Mock engine pipework that fills the slot between a toy's motor cover and its tyre. Seen from both sides; silver; no load but curious fingers.

All sizes from the gear case's outer face (x outward) and the axle's height (y up); sideways from the part's middle plane.

- Case: two holes of 2.4 mm at y 22 and 27, through its 2 mm wall. Its top is at y 33, and the edge between top and outer face is rounded by 4 mm.
- Motor cover: 3.4 mm to one side, up to y 33. A screw lug below reaches y 19.1.
- Tyre: 4.7 mm to the other side at y 19.5, falling away above.
- Room outward: 38 mm.
- In half of the places an exhaust pipe of 4.4 mm ends in a 2.3 mm stub across the middle plane at x 2.6, y 32.4. It is in place before this part is pushed on from outside, and must be held.
- It also carries a small hose with two pegs, 2.3 mm wide, 2 mm long and 8 mm apart.

200,000 a year.

The slot allows little width, so the piece is a flat web, 2.4 mm thick, with half-round pipes on both faces that bring it to 4.4 mm. That leaves 1.2 mm to the motor cover and 2.5 mm to the tyre. Its lower edge starts at y 19.5, just above the screw lug, and the pipes reach 31.7 mm out.

Two pegs of 2.3 mm, 2.6 mm long, enter the case and are glued. The exhaust's stub is caught by a slot 2.6 mm wide that is open toward the case: the part slides over the stub as its pegs go home. The case's rounded edge leaves the slot's mouth open, but the pipe, thicker than its stub, meets that edge after 1.4 mm at most, while the stub is still in the slot. The hose's pegs go into two holes through the web, which at 2.4 mm takes their full length.

I mould it in ABS and spray it silver. Both faces carry the same pipes, so the mould parts along the middle of the web without slides.

The model, in FreeCAD:

```python
"""Manifold. x outward from the gear case's outer face, y up from the axles."""

import math
import FreeCAD as App
import Part
from FreeCAD import Vector

DRAFT = 1.0
PEG, PEG_HOLE = 2.3, 2.4
POD_HALF = 11
MANIFOLD_PEGS = (22, 27)
EXHAUST_SIDE = 13.6
EXHAUST_TAIL = 32.4
EXHAUST_PLAY = 0.15
HOSE_PEGS = 8

Z = Vector(0, 0, 1)


def outline(points):
    """A polygon."""
    corners = [Vector(x, y, 0) for x, y in points]
    return Part.Face(Part.makePolygon(corners + corners[:1]))


def polar(r, degrees):
    return r * math.cos(math.radians(degrees)), r * math.sin(math.radians(degrees))


def lean(height, taper=DRAFT):
    """How far a drafted wall leans over that height."""
    return height * math.tan(math.radians(taper))


def section(w, height=2.2, edge=1.7):
    """Half a pipe's section, from its axis to +y, drafted both ways from z = 0 and with rounded edges."""
    setback = edge / math.tan(math.radians((90 + DRAFT) / 2))
    flat = w / 2 - lean(height) - setback
    wall_z = height - setback * math.cos(math.radians(DRAFT))
    wall_y = w / 2 - lean(wall_z)
    dy, dz = polar(edge, (90 + DRAFT) / 2)
    middle_y, middle_z = flat + dy, height - edge + dz
    foot = Vector(0, w / 2, 0)
    return Part.Face(Part.Wire([
        Part.makeLine(Vector(0, 0, -height), Vector(0, flat, -height)),
        Part.Arc(Vector(0, flat, -height), Vector(0, middle_y, -middle_z), Vector(0, wall_y, -wall_z)).toShape(),
        Part.makeLine(Vector(0, wall_y, -wall_z), foot),
        Part.makeLine(foot, Vector(0, wall_y, wall_z)),
        Part.Arc(Vector(0, wall_y, wall_z), Vector(0, middle_y, middle_z), Vector(0, flat, height)).toShape(),
        Part.makeLine(Vector(0, flat, height), Vector(0, 0, height)),
        Part.makeLine(Vector(0, 0, height), Vector(0, 0, -height)),
    ]))


def bar(a, b, w):
    """A pipe with round ends at a and b."""
    length = math.dist(a, b)
    profile = section(w)
    end = profile.revolve(Vector(0, 0, 0), Z, 180)
    flank = profile.extrude(Vector(length, 0, 0))
    middle = Vector(length / 2, 0, 0)
    pipe = end.multiFuse([flank, end.rotated(middle, Z, 180), flank.rotated(middle, Z, 180)]).removeSplitter()
    angle = math.degrees(math.atan2(b[1] - a[1], b[0] - a[0]))
    place = App.Placement(Vector(a[0], a[1], 0), App.Rotation(Z, angle))
    return pipe.transformed(place.toMatrix())


MANIFOLD_WEB, MANIFOLD_HOSE = 1.2, (9, 35.6, -17)  # half thickness; the hose's x, y, degrees


def hose_pegs(at):
    return [(at[0] + polar(s * HOSE_PEGS / 2, at[2])[0], at[1] + polar(s * HOSE_PEGS / 2, at[2])[1]) for s in (-1, 1)]


part = outline([(0, 19.5), (17, 21), (21, 25), (20.5, 33.5), (2, 41), (0, 41)]).extrude(Vector(0, 0, 2 * MANIFOLD_WEB))
part.translate(Vector(0, 0, -MANIFOLD_WEB))

pipes = [
    bar((2.4, 29), (17, 28), 4),
    bar((2.4, 22.5), (15.5, 23.5), 4),
    bar((19, 25), (19, 31.5), 4.6),
    bar((20, 27), (29, 23.5), 3.8),
    section(5.4).revolve(Vector(0, 0, 0), Z, 360).translated(Vector(29, 23.8, 0)),
]
pegs = [Part.makeCylinder(PEG / 2, 2.6, Vector(0, y, 0), Vector(-1, 0, 0)) for y in MANIFOLD_PEGS]
part = part.multiFuse(pipes + pegs).removeSplitter()

for x, y in hose_pegs(MANIFOLD_HOSE):
    part = part.cut(Part.makeCylinder(PEG_HOLE / 2, 4, Vector(x, y, -2)))

# holds the exhaust's stub
r = PEG / 2 + EXHAUST_PLAY
x = EXHAUST_SIDE - POD_HALF
low, high = EXHAUST_TAIL - r, EXHAUST_TAIL + r
slot = Part.Wire([
    Part.makeLine(Vector(-2, low, -3), Vector(x, low, -3)),
    Part.Arc(Vector(x, low, -3), Vector(x + r, EXHAUST_TAIL, -3), Vector(x, high, -3)).toShape(),
    Part.makeLine(Vector(x, high, -3), Vector(-2, high, -3)),
    Part.makeLine(Vector(-2, high, -3), Vector(-2, low, -3)),
])
part = part.cut(Part.Face(slot).extrude(Vector(0, 0, 6)))

result = part
Part.show(result)
```
